This is the piston rod of the hydraulic cylinder that lifts a play excavator's boom. The cylinder stands in the open, in rain and sand, with a stroke of 388 mm.

Start from the piston's face on the eye side. The piston is 28 mm thick, bored 14, and held by an M12 nut 10.8 high; the rod may stand 12 mm past the piston, where it meets the cap and ends the stroke. The joint must hold oil. At the other end, the eye's socket has its face 426 mm from the same datum, tapped M16 x 1.5 and 26 deep. Guide and seals will be ordered to suit the rod.

The oil pushes with 1,960 N. Someone may also put a foot on the cylinder: 800 N across it at full stretch, when the pins are 982 mm apart and the gland's outer end is 526 from the foot pin. 40 a year.

The foot on the cylinder decides the diameter, not the oil. At the gland, 800 N gives 800 x 526 x 456 / 982 = 195 Nm. A 16 mm rod would see 485 MPa, more than untreated C45 bears; at 25 mm it is 128. Against buckling, the 25 mm rod has about twenty times what the oil asks.

C45 bar is turned, ground to 24.90 and hard-chromed 0.02 mm thick, which brings it to 24.94, so that the seals run on a smooth face that resists rust and sand.

- Piston end: a 13.94 mm seat up to a shoulder, which takes the push, and M12 over the last 12 mm. A groove in the seat holds an O-ring against leaks through the piston's bore.
- Eye end: M16 x 1.5, 22 mm long, so it doesn't reach the bottom of the 26 mm socket.

Both threads end in a relief, so that nut and socket seat fully. Over all the rod is 488 mm long.

The part in OpenSCAD (millimetres):

```openscad
// Boom rod. It stands along z, from its tip at the piston's end; the piston's face on the eye side lies at z = 40.

$fn = 96;

RUN_PLAY = 0.06;
RAM_ROD = 25;
RAM_CLOSED = 594;
RAM_STUB = 28;
EYE_FOOT = 21;
CAP_T = 10;
CAP_SPIGOT = 3;
SOCKET_L = 45;
ROD_THREAD = 16;
ROD_THREAD_L = 22;
GLAND_GAP = 2;
COLLAR = 8;
RELIEF = 3.15;
PISTON_L = 22;
PISTON_BOSS = 6;
PISTON_BORE = 14;
NUT_THREAD = 12;
NUT_ROOM = 12;
SEAT_FLOOR = 11.6;
SEAT_GROOVE = 2;
SEAT_AT = 22;

barrel_start = EYE_FOOT + RAM_STUB + CAP_T;
barrel_length = RAM_CLOSED - EYE_FOOT - SOCKET_L - GLAND_GAP - COLLAR - barrel_start;

// To the shoulder under the socket.
rod_length = barrel_length - CAP_SPIGOT + COLLAR + GLAND_GAP;

ROD_SHOULDER = NUT_ROOM + PISTON_L + PISTON_BOSS;

r = (RAM_ROD - RUN_PLAY) / 2;
seat = (PISTON_BORE - RUN_PLAY) / 2;
nut = NUT_THREAD / 2;
eye = ROD_THREAD / 2;
length = rod_length + ROD_THREAD_L;

// The piston's end and the eye's end, each from its tip inward.
inner = [
    [nut - 1.2, 0],
    [nut, 1.2],
    [nut, NUT_ROOM + RELIEF],
    [seat - 0.5, NUT_ROOM + RELIEF],
    [seat, NUT_ROOM + RELIEF + 0.5],
    [seat, ROD_SHOULDER],
    [r, ROD_SHOULDER]
];
outer = [
    [eye - 1.2, 0],
    [eye, 1.2],
    [eye, ROD_THREAD_L],
    [r - 0.8, ROD_THREAD_L],
    [r, ROD_THREAD_L + 2]
];

module groove(floor_d, rim_d, start, width) {
    translate([floor_d / 2, start])
        square([(rim_d - floor_d) / 2, width]);
}

module bar() {
    rotate_extrude()
        difference() {
            polygon(concat(
                [[0, 0]],
                inner,
                [for (i = [len(outer) - 1 : -1 : 0]) [outer[i][0], length - outer[i][1]]],
                [[0, length]]
            ));
            groove(NUT_THREAD - 2.6, NUT_THREAD + 1, NUT_ROOM, RELIEF);
            groove(SEAT_FLOOR, PISTON_BORE, SEAT_AT, SEAT_GROOVE);
            groove(ROD_THREAD - 2.4, ROD_THREAD + 1, rod_length, RELIEF);
        }
}

bar();
```
